- Pulls two syringe plungers back by their thumb discs when the pump fills.
- Datum: the drive screw's axis, y sideways, z up. The part lies parallel to the pusher's face, which is 84 mm wide and reaches z 39.
- Plungers at y ±18. Smallest: a 7 mm thumb button centred on z 18.5. Largest: ribs 25 mm across, centred on z 32.3. Syringes are laid in from above.
- Load: 79 N at each plunger, away from the pusher.
- Drawn towards the pusher at y 0, z 23.5, through a nut with a 6 mm shank.
- Guided by two pins with 3 mm ends, at y ±37.5, z 16.
- Screw 8 mm at y 0 and rods 6 mm at y ±31, all at z 0; an 11 mm collar may sit on a rod.
- Ethanol wipes. 800 a year.

A flat plate does this, with an open notch for each plunger. I use 2.5 mm stainless 304. The worst section runs through the nut's hole. The tongue above the hole stands free between the notches and carries almost nothing, so I count only the 14 mm below it: 79 × 18 = 1,422 N mm on about 14.6 mm³ gives 97 MPa, under half of 304's yield of about 210 MPa.

Each notch starts as a V at z 14.5 and widens to 30 mm at the top. Low down it is narrow enough to hold the 7 mm button by about 0.5 mm; higher up it clears the 25 mm ribs by nearly 0.4 mm. The corners at the notch bottom and along the top are rounded to 2.5 mm.

The plate ends at z 4, and arches of 6.5 mm radius pass over the screw, the rods and the collar.

It is laser-cut. The 3 and 6 mm holes are cut undersize and reamed to H7, because pins and nut are pressed in with about 0.04 mm of interference, and a drilled hole can come out wider than that. Tumbling and passivation finish it.

The part in build123d (millimetres):

```python
"""Plunger retainer. Here x is the brief's y and y is its z, both from the screw's axis; z = 0 is the face towards the pusher."""

from build123d import *

ROD_Y = 31
PUSHER_W = 84
PUSHER_TOP = 39
PIN_END_D = 3
PIN_Y = 37.5
PIN_Z = 16
DRAW_Z = 23.5
DRAW_NUT_HOLE = 6
PLATE_T, PLATE_FOOT, ARCH_R = 2.5, 4, 6.5
STEM_NOTCH = [(0, 14.5), (12, 26), (15, PUSHER_TOP)]  # half width and height; catches a thumb button of 7, and clears the ribs of a 60 ml plunger, 25 across
SYRINGE_Y = 18
SIDES = (-1, 1)


def around(centre, *pitches):
    """Two places along x, or the four corners of a rectangle, about a centre."""
    rows = [s * pitches[1] / 2 for s in SIDES] if pitches[1:] else [0]
    return [(centre[0] + s * pitches[0] / 2, centre[1] + y) for s in SIDES for y in rows]


def retainer_face(width, notch):
    """A plate with a notch for each plunger stem, and arches over the screw and the rods."""
    top = notch[-1][1]
    with BuildSketch() as face:
        with Locations((0, PLATE_FOOT)):
            Rectangle(width, top - PLATE_FOOT, align=(Align.CENTER, Align.MIN))
        with Locations(*[(s * SYRINGE_Y, 0) for s in SIDES]):
            Polygon(*[(-y, z) for y, z in notch[:0:-1]], *notch, align=None, mode=Mode.SUBTRACT)
        fillet(face.vertices().group_by(Axis.Y)[1:][0] + face.vertices().group_by(Axis.Y)[-1], 2.5)
        with GridLocations(ROD_Y, 0, 3, 1):
            Circle(ARCH_R, mode=Mode.SUBTRACT)
    return face.sketch


with BuildPart() as plate:
    with BuildSketch():
        add(retainer_face(PUSHER_W, STEM_NOTCH))
        with Locations(*around((0, PIN_Z), 2 * PIN_Y)):
            Circle(PIN_END_D / 2, mode=Mode.SUBTRACT)
        with Locations((0, DRAW_Z)):
            Circle(DRAW_NUT_HOLE / 2, mode=Mode.SUBTRACT)
    extrude(amount=PLATE_T)

result = plate.part
```
